- Keeps splashed water out of a mower's battery bay, between a screwed plastic hatch and the chassis.
- The hatch offers a flat ledge between two rounded rectangles: 67.9 x 163.4 mm outside, 60.1 x 155.6 mm inside.
- The chassis face opposite is flat, with an opening of 59.4 x 157.1 mm in its middle.
- With the screws tight, hatch and chassis touch, and 2.0 mm remains between ledge and face.
- Only six screws hold the hatch, 73 mm apart along each side, so the seal must not bow it.
- It's opened now and then to change the battery, and must seal again afterwards.
- Water comes as rain and spray, never under pressure. 20,000 a year.

Six small screws and a thin hatch call for a seal that needs little force. I choose closed-cell EPDM sponge: it yields easily, recovers when the hatch is opened, and its closed cells don't soak up water. Solid rubber squeezed as far would bow the hatch between its screws.

The sheet is 3 mm thick, so the 2 mm gap squeezes it by a third. That leaves enough to follow an uneven moulding.

The ring is 67.5 x 163 mm outside and 3.5 mm wide, which leaves 0.2 mm to the ledge's outer wall. On the long sides its full width bears on the chassis. At the short ends the opening reaches slightly over it, and 3 mm still bears. A flat ring of constant width is cut from sheet in one stroke, without a mould.

The ledge has a wall only on its outside, so its shape alone doesn't hold the ring. The hatch is on the mower's underside, so it goes back face down on the upturned mower, and a loose ring could drop out or slip into the opening and leak. So I choose sheet with a self-adhesive back, which sticks the ring to the ledge over its full width; the chassis side stays bare, so that the hatch still opens. The liner comes off just before the ring is laid on the clean, dry ledge.

The part in build123d (millimetres):

```python
"""Hatch gasket."""

import math
from build123d import *

HATCH_X = (139.5, 210)
HATCH_Y = 83
GASKET_W = 3.5
GASKET_T = 3  # the face at z = 0 is self-adhesive and sticks to the hatch


def rect(x0, x1, y0, y1, r=0):
    return [(x0, y0, r), (x1, y0, r), (x1, y1, r), (x0, y1, r)]


def outline(corners, z=0, grow=0):
    """A closed wire through corners (x, y) or (x, y, radius), moved outward by grow."""
    if sum(a[0] * b[1] - a[1] * b[0] for a, b in zip(corners, [*corners[1:], corners[0]])) < 0:
        corners = corners[::-1]
    points, up, bends = [Vector(c[0], c[1], z) for c in corners], Vector(0, 0, 1), []
    for k, corner in enumerate(corners):
        come, go = (points[k] - points[k - 1]).normalized(), (points[(k + 1) % len(points)] - points[k]).normalized()
        turn = math.atan2(come.cross(go).Z, come.dot(go))
        out = (come + go).normalized().cross(up)
        tip = points[k] + out * (grow / math.cos(turn / 2))
        r = max(corner[2] + math.copysign(1, turn) * grow, 0.2) if corner[2:] and corner[2] else 0
        run = r * abs(math.tan(turn / 2))
        bends.append((tip - come * run, tip - out * math.copysign(r / math.cos(turn / 2) - r, turn), tip + go * run) if r else (tip,))
    edges = []
    for bend, following in zip(bends, [*bends[1:], bends[0]]):
        if len(bend) == 3:
            edges.append(Edge.make_three_point_arc(*bend))
        if (following[0] - bend[-1]).length > 1e-6:
            edges.append(Edge.make_line(bend[-1], following[0]))
    return Wire(edges)


def sketch(corners, z=0, grow=0):
    return Face(outline(corners, z, grow))


def gasket_plan():
    return rect(HATCH_X[0] + 1.5, HATCH_X[1] - 1.5, 1.5 - HATCH_Y, HATCH_Y - 1.5, 5)


with BuildPart() as gasket:
    extrude(sketch(gasket_plan()), GASKET_T)
    extrude(sketch(gasket_plan(), grow=-GASKET_W), GASKET_T, mode=Mode.SUBTRACT)

result = gasket.part
```
